- Metal core of a rubber suction cup: the cup is moulded round it and screwed to the gripper by it.
- Datum: the flat top of the rubber neck, 40 mm across. The rubber is 8 mm thick under the datum.
- Above: a G3/8 stud 10 mm long hangs from a flat face. An O-ring, 14 x 2 mm, sits in a groove 14.2 mm across and 3.15 mm wide at the stud's root.
- Vacuum of -0.6 bar passes through.
- Rated pull of the cup: 83 N, at up to six picks a minute. The rubber must not peel off, even with oil at its edge.
- A 22 mm spanner is at hand; up to 15 mm of height is free above the rubber.
- 800 a year.

Glue alone is a poor thing to hang a sheet from, so the rubber is locked in as well. A plate 34 mm across and 2 mm thick lies 4 mm under the datum, with rubber above and below, and eight 3 mm holes let the rubber join through it. The surfaces in the rubber are also roughened and primed.

A collar of 28 mm lies flush with the rubber's top. The bond starts in the open at its rim, where oil can reach it, but a peel from there must turn in under the collar and out again over the plate, where the pull presses the rubber on. A 14 mm boss brings the 8 mm air bore through to the inside.

Above stands a hexagon of 22 mm, 12 mm high. The G3/8 thread runs to 12 mm below the top, under a 17.4 mm counterbore, 3.15 mm deep, that encloses the O-ring. Two fine grooves run round the hexagon. The loads are small, so 6061-T6 does, and it keeps the moving end light. It is turned from bar; the hexagon is milled and the plate drilled.

The part in CadQuery (millimetres):

```python
"""Nipple. G3/8 inside. Origin on the collar's top, which is flush with the rubber."""

import math
import cadquery as cq

G3_8 = (16.66, 1.337, 15.3)
EDGE = 0.5
SEAL_GROOVE_W = 3.15
SEAL_BORE_D = 17.4
NIPPLE_AF, NIPPLE_H, NIPPLE_COLLAR_D = 22, 12, 28
NIPPLE_GROOVE_D, NIPPLE_GROOVE_W, NIPPLE_GROOVES = 21.4, 0.7, (7, 9.2)
NIPPLE_COLLAR_T, NIPPLE_WAIST_D, NIPPLE_BOSS_D, NIPPLE_IN, NIPPLE_AIR_D = 1.5, 22, 14, 8, 8
ANCHOR_D, ANCHOR_UNDER, ANCHOR_T = 34, 4, 2  # the nipple's plate, buried in the rubber
ANCHOR_HOLES, ANCHOR_HOLE_D, ANCHOR_PCD = 8, 3, 28  # the rubber runs through them
NIPPLE_TAP_DEEP, NIPPLE_BORE_DEEP = 12, 15


def polar(radius, angle):
    return radius * math.cos(math.radians(angle)), radius * math.sin(math.radians(angle))


ANCHOR_PLACES = [polar(ANCHOR_PCD / 2, 360 * k / ANCHOR_HOLES) for k in range(ANCHOR_HOLES)]


def half_section(*points):
    """A closed outline of (diameter, z) points, to be revolved about z."""
    return cq.Workplane("XZ").polyline([(d / 2, z) for d, z in points]).close()


def hexagon(across_flats):
    corner = across_flats / 2 / math.cos(math.radians(30))
    return cq.Workplane("XY").polyline([polar(corner, 60 * k) for k in range(6)]).close()


def hex_outside(across_flats, bottom, top):
    """Turned outline of a hexagon, with its 30 degree chamfers, from the bottom up."""
    face, corner = across_flats - 0.4, across_flats * 1.16
    rise = (corner - face) / 2 * math.tan(math.radians(30))
    return [(face, bottom), (corner, bottom + rise), (corner, top - rise), (face, top)]


def ring(bore, outside, height):
    return cq.Workplane("XY").circle(outside / 2).circle(bore / 2).extrude(height)


def nipple_anchor():
    """The part of the nipple that lies in the rubber: collar, waist, a plate with holes, and a boss."""
    under = -ANCHOR_UNDER - ANCHOR_T
    body = half_section(
        (0, -NIPPLE_IN), (NIPPLE_BOSS_D, -NIPPLE_IN), (NIPPLE_BOSS_D, under), (ANCHOR_D, under), (ANCHOR_D, -ANCHOR_UNDER),
        (NIPPLE_WAIST_D, -ANCHOR_UNDER), (NIPPLE_WAIST_D, -NIPPLE_COLLAR_T), (NIPPLE_COLLAR_D, -NIPPLE_COLLAR_T), (NIPPLE_COLLAR_D, 0), (0, 0),
    ).revolve(360, (0, 0, 0), (0, 1, 0))
    holes = (
        cq.Workplane("XY", origin=(0, 0, under))
        .pushPoints(ANCHOR_PLACES)
        .circle(ANCHOR_HOLE_D / 2)
        .extrude(ANCHOR_T)
    )
    return body.cut(holes)


anchor = nipple_anchor()
chamfer = half_section(*hex_outside(NIPPLE_AF, 0, NIPPLE_H)[2:], (NIPPLE_COLLAR_D, NIPPLE_H)).revolve(360, (0, 0, 0), (0, 1, 0))
nipple = anchor.union(hexagon(NIPPLE_AF).extrude(NIPPLE_H)).cut(chamfer)

groove = ring(NIPPLE_GROOVE_D, NIPPLE_COLLAR_D, NIPPLE_GROOVE_W)
for z in NIPPLE_GROOVES:
    nipple = nipple.cut(groove.translate((0, 0, z)))

top, seal = NIPPLE_H, NIPPLE_H - SEAL_GROOVE_W
bore = half_section(
    (0, top), (SEAL_BORE_D + 2 * EDGE, top), (SEAL_BORE_D, top - EDGE), (SEAL_BORE_D, seal), (G3_8[0], seal), (G3_8[0], top - NIPPLE_TAP_DEEP),
    (G3_8[2], top - NIPPLE_TAP_DEEP), (G3_8[2], top - NIPPLE_BORE_DEEP), (0, top - NIPPLE_BORE_DEEP),
).revolve(360, (0, 0, 0), (0, 1, 0))
air = cq.Workplane("XY", origin=(0, 0, -NIPPLE_IN)).circle(NIPPLE_AIR_D / 2).extrude(NIPPLE_IN + NIPPLE_H)

result = nipple.cut(bore).cut(air)
```
